Under a robot vacuum, 87.5 mm ahead of its drive axle, a 0.4 kg battery sits in a bay that opens downward, and this part closes the bay and holds the pack. The opening is 151 × 40 mm with 3 mm corners; the pack's underside and two fixing posts, 72.5 mm either side of the middle and piloted for 2.2 mm screws, lie 16.5 mm above the floor, and nothing may hang below the robot's underside at 12 mm. Up to 0.24 kg of water rides about 150 mm behind the axle and lightens the nose, so weight here is welcome; a knock may load the cover with ten times the pack's weight, and 200,000 are needed each year.

The water's moment about the axle is 0.24 × 150 = 36 kg mm. A plastic cover would do little against it. Die-cast zinc at the same size weighs about 12.6 cm³ × 6.7 = 84 g, which gives 0.084 × 87.5 = 7.4 kg mm, a fifth of the water's moment, without taking any room. The volume pays for the die.

The plate is 150.2 × 39.2 × 2 mm, with 0.4 mm of play all round. It lies directly against the pack and the two posts.

Below it 2.5 mm remain to the robot's underside. Two ribs, 126 mm long and 1.4 mm thick, fill that height and stiffen the span between the screws for the 39 N knock. Two 2.6 mm holes take the screws. All of it draws in one direction, so the die needs no slides.

CAD program (CadQuery, mm):

```python
"""Battery cover."""

import cadquery as cq

DRAFT, DEEP = 1.0, 0.6  # degrees: usual, and on deep walls and holes
SMALL = 2.2  # thread-forming screws
CLEAR = {SMALL: 2.6}
FLOOR_UNDER = 12
PACK_Y = -87.5
BAY_HALF = (75.5, 20)
PACK_Z = 16.5
PACK_SCREWS = [(s * 72.5, PACK_Y) for s in (-1, 1)]


def facing_down(z):
    return cq.Workplane(cq.Plane(origin=(0, PACK_Y, z), xDir=(1, 0, 0), normal=(0, 0, -1)))


outline = cq.Sketch().rect(2 * BAY_HALF[0] - 0.8, 2 * BAY_HALF[1] - 0.8).vertices().fillet(3)
plate = facing_down(PACK_Z).placeSketch(outline).extrude(2, taper=DRAFT)

ribs = (
    facing_down(PACK_Z - 2)
    .pushPoints([(0, s * 12) for s in (-1, 1)])
    .rect(126, 1.4)
    .extrude(PACK_Z - 2 - FLOOR_UNDER, taper=DRAFT)
)

screw_holes = (
    cq.Workplane("XY", origin=(0, 0, PACK_Z - 2))
    .pushPoints(PACK_SCREWS)
    .circle(CLEAR[SMALL] / 2)
    .extrude(2, taper=DEEP)
)

result = plate.union(ribs).cut(screw_holes)
```
